- Holds one end of a claw's shaft on a tray gripper, and keeps the tray from sliding endways.
- Datum: shaft axis; distances outward along the tray, heights up (mm).
- Shaft: Ø20, turns 54° in a bought plain bush, Ø23 outside and 8 long, pressed in.
- Rail: 45 high, centred on the datum's height, ends 35 inboard of it. Two M8 bolts pass through it, 60 and 110 inboard.
- Tray: its end stands 20 outboard and reaches from 30 to 100 below the datum. Trays arrive a few millimetres out of place.
- A claw swings beside the plate; its hook carries the tray at 100 below.
- Loads: 490 N down on the shaft; 780 N outward from the tray as the robot swings at full reach.
- Wet soil and dust; 1,200 a year.

One flat plate can do both jobs if a finger grows down from the bearing end. S235, 8 mm thick, is as wide as the bush is long. It is laser-cut, deburred and painted, and the same plate turned over serves the other side.

The finger's inner face stands 22 mm outboard, which leaves the tray 2 mm. Its last 20 mm slopes away by 10 mm, so a misplaced tray is led in. It ends at 98 mm below, just above the hook's level.

Bending settles its 24 mm width: 780 N at the lowest flat point, 56 mm under the plate's body, gives 44 N m and about 57 MPa. The body is 44 mm high, like the rail, and runs 128 mm inboard to take both bolts. Their holes are cut at 9 mm; the bush's seat is reamed to 23 mm, as a laser-cut edge is too rough for a press fit.

The part in build123d (millimetres):

```python
"""Hinge plate."""

import math
from collections import namedtuple
from build123d import *

FRONT = (1, 0, 0)
BACK = (-1, 0, 0)
LEFT = (0, 1, 0)
UP = (0, 0, 1)
G_EIGHTH, G_QUARTER = 9.728, 13.157  # pipe threads G1/8 and G1/4
PITCH = {3: 0.5, 4: 0.7, 5: 0.8, 6: 1, 8: 1.25, 10: 1.5, 12: 1.75, 16: 2, 20: 2.5, G_EIGHTH: 0.907, G_QUARTER: 1.337}
LEAD_IN = 0.8  # chamfer at the mouth of each seat
STEP_LEAD_IN = (1, 1.73)  # across and along the 30 degree chamfer that leads a seal or O-ring into a deeper step
LIP = 3  # the shoulder that a seal is pressed against
Holes = namedtuple("Holes", "places d depth kind", defaults=["drill"])  # kind: drill, tap, ream or flat


def on(way, x=0, y=0, z=0):
    """A place on a face that looks that way: its z points out of the metal."""
    return Plane((x, y, z), x_dir=LEFT if way in (FRONT, BACK) else FRONT, z_dir=way).location


def outline(corners, inset=0):
    """A face through corners (u, v) or (u, v, radius), drawn in by inset."""
    points = [Vector(c[0], c[1]) for c in corners]
    hand = math.copysign(1, sum(a.cross(b).Z for a, b in zip(points, points[1:] + points[:1])))
    if hand < 0:
        return outline(corners[::-1], inset)
    arcs = []
    for k, corner in enumerate(corners):
        come, go = (points[k] - points[k - 1]).normalized(), (points[(k + 1) % len(points)] - points[k]).normalized()
        turn = math.atan2(come.cross(go).Z, come.dot(go))
        inward = Vector(UP).cross(come + go).normalized()
        tip = points[k] + inward * (inset / math.cos(turn / 2))
        radius = max(corner[2] - math.copysign(1, turn) * inset, 3) if len(corner) > 2 and corner[2] else 0
        leg, rise = radius * abs(math.tan(turn / 2)), math.copysign(radius / math.cos(turn / 2) - radius, turn)
        arcs.append((tip - come * leg, tip + inward * rise, tip + go * leg))
    edges = []
    for arc, following in zip(arcs, arcs[1:] + arcs[:1]):
        if arc[0] != arc[2]:
            edges.append(Edge.make_three_point_arc(*arc))
        edges.append(Edge.make_line(arc[2], following[0]))
    return Face(Wire(edges))


def chamfered(profile):
    """The corners (r, z) of a turned profile; a third figure is a chamfer."""
    points = []
    for k, (r, z, *size) in enumerate(profile):
        for other in (profile[k - 1], profile[(k + 1) % len(profile)]) if size else ():
            share = size[0] / math.dist((r, z), other[:2])
            points.append((r + (other[0] - r) * share, z + (other[1] - z) * share))
        if not size:
            points.append((r, z))
    return points


def half_section(profile):
    return Face(Wire.make_polygon([(r, 0, z) for r, z in chamfered(profile)]))


def drilled_depth(holes):
    """How deep the drill's full diameter goes."""
    return holes.depth + {"tap": 3 * PITCH.get(holes.d, 0), "ream": 0.5}.get(holes.kind, 0)


def drill_size(holes):
    return round(holes.d - {"tap": PITCH.get(holes.d, 0) - 0.01, "ream": 0.2 if holes.d <= 13 else 0.5}.get(holes.kind, 0), 1)


def drilled(holes):
    """The metal that a pattern of holes takes away."""
    core, deep = drill_size(holes) / 2, drilled_depth(holes)
    point = 0 if holes.kind == "flat" else core / math.tan(math.radians(59))
    profile = [(0, 0), (holes.d / 2, 0), (holes.d / 2, -holes.depth), (core, -holes.depth), (core, -deep), (0, -deep - point)]
    tool = Solid.revolve(half_section(list(dict.fromkeys(profile))), 360, Axis.Z)
    return [tool.moved(place) for place in holes.places]


def inner_mouths(seat):
    """The (diameter, depth) at which each deeper step of a seat begins, but for a mere lip."""
    return [(d, top) for (_, top), (d, depth) in zip(seat.steps, seat.steps[1:]) if depth - top > 3 * LIP]


def bored(seat):
    """The metal that a stepped bore with its lead-ins takes away."""
    mouth = seat.steps[0][0] / 2 + LEAD_IN
    profile, top = [(0, 1), (mouth + 1, 1)], LEAD_IN
    for d, depth in seat.steps:
        start = [(d / 2 + STEP_LEAD_IN[0], -top), (d / 2, -top - STEP_LEAD_IN[1])] if (d, top) in inner_mouths(seat) else [(d / 2, -top)]
        profile, top = profile + [*start, (d / 2, -depth)], depth
    return Solid.revolve(half_section(profile + [(0, -top)]), 360, Axis.Z).moved(seat.place)


def drill(*patterns, seats=()):
    """Cuts patterns of holes, and seats, into the piece that is being built."""
    tools = [tool for holes in patterns for tool in drilled(holes)] + [bored(seat) for seat in seats if seat.steps]
    if tools:
        add(tools, mode=Mode.SUBTRACT)


Plate = namedtuple("Plate", "thickness corners holes windows drilled", defaults=[(), (), ()])  # holes: (x, y, diameter); corners: an outline, or a radius
CLAW_Y = 580
CLAW_THICK = 8
CLAW_SHAFT_D = 20
HINGE_SCREW_YS = (470, 520)
HINGE_ROOT = HINGE_SCREW_YS[0] - CLAW_Y - 18
FINGER = 22
HINGE_PLATE = Plate(CLAW_THICK, [(HINGE_ROOT, -22, 10), (FINGER, -22, 6), (FINGER, -78, 10), (FINGER + 10, -98, 3), (FINGER + 24, -98, 3), (FINGER + 24, 22, 10), (HINGE_ROOT, 22, 10)],
                    [(y - CLAW_Y, 0, 9) for y in HINGE_SCREW_YS], drilled=[Holes([on(UP, z=CLAW_THICK)], CLAW_SHAFT_D + 3, CLAW_THICK + 2, "ream")])
sheet = HINGE_PLATE

with BuildPart() as piece:
    with BuildSketch() as blank:
        add(outline(sheet.corners)) if isinstance(sheet.corners, list) else Circle(sheet.corners)
        for x, y, d in sheet.holes:
            with Locations((x, y)):
                Circle(d / 2, mode=Mode.SUBTRACT)
        for window in sheet.windows:
            add(outline(window), mode=Mode.SUBTRACT)
    extrude(blank.sketch, sheet.thickness)
    drill(*sheet.drilled)

result = piece.part
```
